- Holds a motor and a rotor shaft 12.0 mm apart in a toy quadcopter's pod; gear backlash is only 0.1. It also keeps the pod's lower cup shut.
- Datum: rotor axis, z up from the cup's underside; motor toward -x; mm.
- Motor: 8.0 across, 16.5 long, front face at z 8, shaft down. It goes in from above with its 5.0 pinion fitted; leads run down beside it. It sheds about 2.6 W flat out.
- Two bushes, shanks 4.25 x 2.5, flanges against z 7.1 (from below) and z 17.4 (from above).
- Pod bosses, 2.9 across, end at z 8, y ±5.6; screws 1.4 x 5 from below.
- The cup's catch: +x side, radius 10.8, underside z 7.15, 5 wide.
- The gear below reaches radius 10.1 and z 5.3.
- Lift 0.4 N upward; motor stall 3.4 mN m.
- 400,000 yearly.

One moulding sets the centre distance, so no joint adds play to a mesh with 0.1 mm of backlash. PA6 suits the warm motor and the spring that the cup needs.

A 0.9 mm deck carries a tube with a bush seat at each end and a split sleeve for the motor. The sleeve grips the can mainly over its lowest 2 mm, 0.1 undersize; above that it widens to 8.1 at the mouth, so pressing in starts easily. The pinion passes a 5.6 hole, and the slit lets the leads by. Collars 1 mm high fit over the pod's bosses and fix position and angle before the screws go in.

The hook hangs from a web, 0.8 thick and about 5.5 from root to barb. To pass the catch it bends 0.7: strain 3 x 0.8 x 0.7 / (2 x 5.5²) = 2.8%, fair for PA6 that snaps seldom. It ends at z 5.8, half a millimetre above the gear.

CAD program (build123d, mm):

```python
"""Motor holder."""

from functools import cache
from math import cos, radians, sin, tan
from build123d import *

SEAM = 8
RIB_DRAFT = 0.6
SHUT_OFF = 3  # lean of the edges at which a mould's halves shut on each other
RIB = 0.8
MODULE, PINION_TEETH, GEAR_TEETH = 0.3, 14, 66
CENTRES = MODULE * (PINION_TEETH + GEAR_TEETH) / 2
RING_ACROSS = 250
CLEAR = 1.6
BOSS_D = 2.9
HOLDER_SCREW_OFF = 5.6
COLLAR_H, SPIGOT_PLAY, LEAD_IN = 1, 0.1, 0.3
MOTOR_D = 8
MOTOR_Z = SEAM
PRESS = 0.1
DECK_T, SLEEVE_WALL, SLEEVE_H, SLEEVE_GRIP, SLEEVE_SLIT, PINION_HOLE = 0.9, 0.7, 8.3, 2, 2.4, 5.6
DECK_Z = MOTOR_Z - DECK_T
WEB_H = 5
HOOK_R, HOOK_W, HOOK_TOP, HOOK_ROOT, HOOK_TIP, HOOK_ROOM, BARB = 10.7, 2.4, 14, 12.6, 5.8, 1.1, 0.7
CATCH_R = HOOK_R + 0.1
BUSH_D = 4.25
BUSH_L = 2.5
TUBE_D, TUBE_BORE, TUBE_TOP = 6.2, 3.4, 17.4
UP = (Align.CENTER, Align.CENTER, Align.MIN)
DOWN = (Align.CENTER, Align.CENTER, Align.MAX)
HOLDER_SCREWS = ((0, HOLDER_SCREW_OFF), (0, -HOLDER_SCREW_OFF))


def slope(angle):
    return tan(radians(angle))


def polar(radius, angle):
    return Vector(radius * cos(radians(angle)), radius * sin(radians(angle)))


def level(z):
    return Plane.XY.offset(z)


def peg(x, y, d, start, end, draft=RIB_DRAFT):
    """A drafted round, d across at height start and narrower toward height end."""
    return Solid.make_cone(d / 2, d / 2 - abs(end - start) * slope(draft), abs(end - start), Plane((x, y, start), z_dir=(0, 0, end - start)))


def rib(x, y, length, width, start, end, turn=0, corner=0, draft=RIB_DRAFT):
    """A drafted block, length by width at height start and narrower toward height end."""
    with BuildPart() as block:
        with BuildSketch(Plane((x, y, start), x_dir=polar(1, turn), z_dir=(0, 0, end - start))):
            Rectangle(length, width)
        extrude(amount=abs(end - start), taper=draft)
        if corner:
            fillet([edge for edge in block.edges() if abs((edge % 0.5).Z) > 0.5], min(corner, min(length, width) / 2 - abs(end - start) * slope(draft) - 0.05))
    return block.part


def stub(x, y, length, width, tip, root, turn=0, draft=RIB_DRAFT):
    """A drafted block, length by width at its free end and wider toward its root."""
    more = 2 * abs(root - tip) * slope(draft)
    return rib(x, y, length + more, width + more, root, tip, turn, draft=draft)


def web(corners, width=RIB):
    """An upright rib with these corners of x and z, width thick at its top."""
    heights = [z for _, z in corners]
    with BuildPart() as plate:
        with BuildSketch(Plane.XZ):
            Polygon(*corners, align=None)
        extrude(amount=width, both=True)
        add(stub(0, 0, RING_ACROSS, width, max(heights), min(heights)), mode=Mode.INTERSECT)
    return plate.part


def funnel(x, y, d, z, way=-1):
    """The lead-in of a bore whose mouth lies at height z."""
    return peg(x, y, d + 2 * LEAD_IN, z, z + way * (LEAD_IN + 0.1), 45)


def hook_back(z):
    """The inner face of the hook's stem, which leans in toward its root."""
    return HOOK_R - RIB - (z - DECK_Z) * slope(SHUT_OFF)


def hook_room():
    """Between the hook and its web; the mould's core rises through it."""
    return stub(hook_back(HOOK_ROOT) - HOOK_ROOM / 2, 0, HOOK_ROOM, HOOK_W + 0.6, HOOK_ROOT, HOOK_TIP, draft=SHUT_OFF)


@cache
def make_motor_holder():
    """Keeps motor and rotor shaft at their centre distance. Two screws fix it in the pod's top, and its hook holds the cup shut.
    The rotor's axis is z, and the motor lies toward -x."""
    sleeve, collar, stem = MOTOR_D + 2 * SLEEVE_WALL + 0.1, BOSS_D + 2 * (SPIGOT_PLAY + RIB), hook_back(HOOK_ROOT)
    with BuildPart() as holder:
        with BuildSketch(level(DECK_Z)):
            with Locations((-CENTRES, 0)):
                Circle(sleeve / 2)
            SlotCenterToCenter(2 * HOLDER_SCREW_OFF, collar, rotation=90)
            Rectangle(CENTRES, TUBE_D - 1, align=(Align.MAX, Align.CENTER))
        extrude(amount=DECK_T)
        add([peg(0, 0, TUBE_D, DECK_Z, TUBE_TOP, 0.8), peg(-CENTRES, 0, sleeve, MOTOR_Z, MOTOR_Z + SLEEVE_H, 0.7)])
        add(rib((sleeve / 2 - CENTRES - TUBE_D / 2) / 2, 0, CENTRES - (sleeve + TUBE_D) / 2 + 1, RIB, MOTOR_Z, MOTOR_Z + WEB_H))
        # Collars take the ends of the pod's two bosses, which locates and clocks the holder
        add(rib(0, 0, collar - 2, 2 * HOLDER_SCREW_OFF, MOTOR_Z, MOTOR_Z + COLLAR_H))
        for x, y in HOLDER_SCREWS:
            add(peg(x, y, collar, MOTOR_Z, MOTOR_Z + COLLAR_H))
            add([peg(x, y, BOSS_D + SPIGOT_PLAY + 0.05, MOTOR_Z + COLLAR_H, MOTOR_Z), funnel(x, y, BOSS_D + SPIGOT_PLAY, MOTOR_Z + COLLAR_H), peg(x, y, CLEAR + 0.05, MOTOR_Z, DECK_Z)], mode=Mode.SUBTRACT)
        # The hook hangs from a web, so that it springs inward
        add(web([(TUBE_D / 2 - 0.6, DECK_Z), (stem + 0.2, DECK_Z), (stem + 0.2, HOOK_TOP), (TUBE_D / 2 - 0.6, HOOK_TOP)]))
        add(web([(stem, HOOK_TIP), (HOOK_R - 0.1, HOOK_TIP), (CATCH_R + BARB, DECK_Z - 0.2), (CATCH_R + BARB, DECK_Z), (HOOK_R, DECK_Z), (hook_back(HOOK_TOP) + RIB, HOOK_TOP), (stem, HOOK_TOP)], HOOK_W - 0.15))
        add(hook_room(), mode=Mode.SUBTRACT)
        # Split sleeve: the can is pressed in down to the deck, and its leads pass the slit
        add(peg(-CENTRES, 0, MOTOR_D + 0.12, MOTOR_Z + SLEEVE_H, MOTOR_Z + SLEEVE_GRIP, 0.7), mode=Mode.SUBTRACT)
        with Locations((-CENTRES, 0, MOTOR_Z)):
            Cylinder((MOTOR_D - PRESS) / 2, SLEEVE_GRIP, align=UP, mode=Mode.SUBTRACT)
            Cylinder(PINION_HOLE / 2, DECK_T, align=DOWN, mode=Mode.SUBTRACT)
        add(rib(-CENTRES - MOTOR_D / 2, 0, 3, SLEEVE_SLIT + 0.2, MOTOR_Z + SLEEVE_H, MOTOR_Z), mode=Mode.SUBTRACT)
        # A seat for a bush at each end of the tube
        add(peg(0, 0, TUBE_BORE, TUBE_TOP, DECK_Z), mode=Mode.SUBTRACT)
        with Locations((0, 0, DECK_Z), (0, 0, TUBE_TOP - BUSH_L - 0.2)):
            Cylinder((BUSH_D - PRESS) / 2, BUSH_L + 0.2, align=UP, mode=Mode.SUBTRACT)
    return holder.part


result = make_motor_holder()
```
